This is the front half of a tilting camera head in a quadcopter's nose. The user turns it with a finger, from level to straight down. Origin: where the tilt axis (x) crosses the line of sight (z forward, y up); mm.

Inside goes a camera block, 8 × 8 × 4, with a lens 5 across and 1 high. A trim plate, 11 × 13.6 × 1.2, goes in front of the lens. The rear shell meets this half on z = 0, with 1.7 × 5 screws at (6.2, 5.6) and (−6.2, −5.6).

Fixed cups stand on both sides, inner faces at x = ±9.9. Each has a 4.4 bore from 12.5 to 17.6 out and, ahead of it, a 5.6 bore for a rubber ring of 4 inside and 1 cord. Between radius 4.0 and 8.0 the left cup has two stops: below the axis at z = 3.5, and behind the axis at y = 0.1.

A finger pushes with 5 N, 15 out from the axis. Annual quantity 200,000.

The head turns on this half alone: both 4 mm trunnions are moulded on it as full rounds, so the joint with the rear shell carries no load from them. It is an ABS injection moulding, parted through the trunnions' axis.

The trunnions reach 15.6 mm out, through the ring and 3.1 mm into the plain bore. The body is 19.4 mm wide, which leaves 0.2 mm to each cup, and narrows to 17 mm at the face, 15 mm ahead.

On the left a lug 3.4 mm wide stands 2 mm into the cup, 4.5 to 6.8 mm from the axis. It meets one stop at level and the other at straight down. A push of 5 N at 15 mm puts 75 / 5.65 = 13 N on it.

The camera block enters an 8.2 mm square pocket from behind and rests against a 1.2 mm shelf with a 5.4 mm hole for the lens. The trim plate's seat is on the shelf's other side, so the plate lies 1 mm behind the face, safe from scratches.

The part in build123d (millimetres):

```python
"""Camera front."""

import functools
import math
from build123d import *

WALL = 1.0
RIB = 1.1
PLAY = 0.1
DRAFT = 1.0
SCREW_L = 5.0
PILOT_D = 1.3
BOSS_D = 3.7
HEAD_W, HEAD_R, HEAD_L, HEAD_FACE, HEAD_CORNER = 19.4, 10.0, 15.0, (17.0, 19.4), 3.0
PLATE = (11.0, 13.6)
PLATE_T = 1.2
PLATE_SINK = 1.0
PLATE_GATE = (0, -4.7)
BARREL_IN = 9.9
TRUNNION_D = 4.0
TRUNNION_END = 15.6
LUG_W = 3.4
LUG_R = (4.5, 6.8)
HEAD_SCREWS, MODULE_W, MODULE_Y = [(6.2, 5.6), (-6.2, -5.6)], 8.0, -8.0


def tan(degrees):
    return math.tan(math.radians(degrees))


def turned(points, arc=360):
    with BuildPart() as p:
        with BuildSketch(Plane.XZ):
            Polygon(*points, align=None)
        revolve(axis=Axis.Z, revolution_arc=arc)
    return p.part


def post(x, y, tip, root, d, draft=DRAFT):
    """A boss or core pin along z: d across at its tip, growing toward its root."""
    return Pos(x, y) * turned([(0, tip), (d / 2, tip), (d / 2 + abs(root - tip) * tan(draft), root), (0, root)])


def block(xs, ys, tip, root, draft=0.0):
    """A rib or pocket along z, to its sizes at the tip and growing toward its root."""
    with BuildPart() as p:
        for z, more in ((tip, 0), (root, 2 * abs(root - tip) * tan(draft))):
            with BuildSketch(Plane.XY.offset(z)):
                with Locations((sum(xs) / 2, sum(ys) / 2)):
                    Rectangle(abs(xs[1] - xs[0]) + more, abs(ys[1] - ys[0]) + more)
        loft(ruled=True)
    return p.part


def head_body(inside=0.0):
    with BuildPart() as p:
        for z, (w, h) in ((0, (HEAD_W, 2 * HEAD_R)), (HEAD_L - inside * 2, HEAD_FACE)):
            with BuildSketch(Plane.XY.offset(z)):
                RectangleRounded(w - 2 * inside, h - 2 * inside, HEAD_CORNER - inside)
        loft(ruled=True)
    return p.part


def along_x(shape, side=1):
    return Rot(0, 90 * side, 0) * shape


@functools.cache
def make_camera_front():
    pocket, sunk = MODULE_W / 2 + PLAY, HEAD_L - PLATE_SINK - PLATE_T
    with BuildPart() as p:
        add(head_body())
        fillet(p.faces().sort_by(Axis.Z)[-1].edges(), 0.4)
        with BuildPart(mode=Mode.SUBTRACT):
            add(head_body(WALL + 0.1))
            add(block((-9, 9), (-10, 10), sunk - PLATE_T, HEAD_L), mode=Mode.SUBTRACT)
            # Pocket for the module and bosses for the back
            add(block((-pocket - RIB, pocket + RIB), (-pocket - RIB, pocket + RIB), -MODULE_Y - 1, HEAD_L, 0.6), mode=Mode.SUBTRACT)
            add([post(x, y, -1, HEAD_L, BOSS_D - 0.2, 0.6) for x, y in HEAD_SCREWS], mode=Mode.SUBTRACT)
            add([block((x, math.copysign(10, x)), (y - 0.8, y + 0.8), -1, HEAD_L, 0.6) for x, y in HEAD_SCREWS], mode=Mode.SUBTRACT)
        add(block((-pocket, pocket), (-pocket, pocket), sunk - PLATE_T, 2, 0.6), mode=Mode.SUBTRACT)
        add([post(x, y, SCREW_L - 0.2, -1, PILOT_D, 0) for x, y in HEAD_SCREWS], mode=Mode.SUBTRACT)
        # The face dishes in to the plate's seat
        for z, (w, h), corner in ((sunk, PLATE, 1.8), (sunk + PLATE_T, PLATE, 1.8), (HEAD_L + 0.05, (HEAD_FACE[0] - 1.9, HEAD_FACE[1] - 1.9), 2.4)):
            with BuildSketch(Plane.XY.offset(z)):
                RectangleRounded(w + 2 * PLAY, h + 2 * PLAY, corner + PLAY)
        loft(ruled=True, mode=Mode.SUBTRACT)
        add(post(0, 0, 5, HEAD_L, 5.4, 0), mode=Mode.SUBTRACT)
        add(post(*PLATE_GATE, sunk - 0.5, HEAD_L, 1.5, 0), mode=Mode.SUBTRACT)  # room for the stub of the plate's gate
        # Trunnions, and the lug that ends the tilt
        r, start = TRUNNION_D / 2, HEAD_W / 2 - WALL
        add([along_x(turned([(0, start), (r, start), (r, TRUNNION_END - 0.4), (r - 0.4, TRUNNION_END), (0, TRUNNION_END)]), s) for s in (1, -1)])
        add(block((start, BARREL_IN + 2), [-r for r in LUG_R], LUG_W, 0, DRAFT))
    return p.part


result = make_camera_front()
```
